- End of a lift link: it carries a roller that runs in a slot, and keeps it there.
- Datum: the face that is screwed against a spacer on the link; z outward.
- Screw: M5, from the link's side, reaching z 6.8, tightened to 4 N m.
- Roller: phosphor bronze, bore 8 with 0.3 chamfers, outside 12, 3.5 wide, greased; it needs 0.25 of play along its axis.
- Slot: 12.3 wide, in a plate from z 0.48 to 3.52. Travel 108.
- A tyre's side passes at z 9.5.
- Load: 300 N across the slot, when the camera hits an obstacle.
- Under sewage and grit. The shoe must be held from outside while the screw is turned.
- Made in 120s each year.

Everything has to fit before the tyre at 9.5 mm, so journal, head and thread are one turned piece, 7 mm long. The M5 thread runs right through and uses 6.8 mm of the screw.

Brass turns quickly and does not rust; nickel plating covers it. The journal is 7.94 mm, a running fit in the roller's 8 mm bore. Over the 2.9 mm between the bore's chamfers, 300 N gives 13 MPa, which suits greased bronze.

A step of 9.2 mm, 0.25 mm high, meets the roller's end near its bore, so the roller does not rub on the whole head.

The head is 20 mm across and 3 mm thick, with two flats at 17 mm for a thin spanner. Even across the flats it overlaps the slot by 2.35 mm on each side, and it stays 0.48 mm off the plate.

The part in build123d (millimetres):

```python
"""Slide shoe. Screwed fast to the outer link. It carries the lower runner, and its head keeps that in the side plate's slot."""

from build123d import *

RUNNER_BORE = 8
RUNNER_W = 3.5
RUNNER_STEP = 9.2
RUNNER_GAP = 0.25
SHOE_JOURNAL = RUNNER_BORE - 0.06
SHOE_D, SHOE_T, SHOE_FLATS = 20, 3, 17
FLANGE_ROOT = 0.6


def turned(*points, root=None, mode=Mode.ADD):
    """Revolves (radius, z) points about z; root: the corner under a flange, which is rounded."""
    with BuildSketch(Plane.XZ, mode=Mode.PRIVATE) as half:
        Polygon(*points, align=None)
        if root:
            fillet(half.vertices().sort_by_distance(root)[0], FLANGE_ROOT)
    revolve(half.sketch, Axis.Z, mode=mode)


journal, step, head = SHOE_JOURNAL / 2, RUNNER_STEP / 2, RUNNER_W + 2 * RUNNER_GAP
with BuildPart() as shoe:
    turned((5 / 2, 0), (journal - 0.2, 0), (journal, 0.2), (journal, head - RUNNER_GAP), (step, head - RUNNER_GAP), (step, head), (SHOE_D / 2, head), (SHOE_D / 2, head + SHOE_T), (5 / 2, head + SHOE_T))
    Box(SHOE_FLATS, 2 * SHOE_D, 4 * SHOE_D, mode=Mode.INTERSECT)

result = shoe.part
```
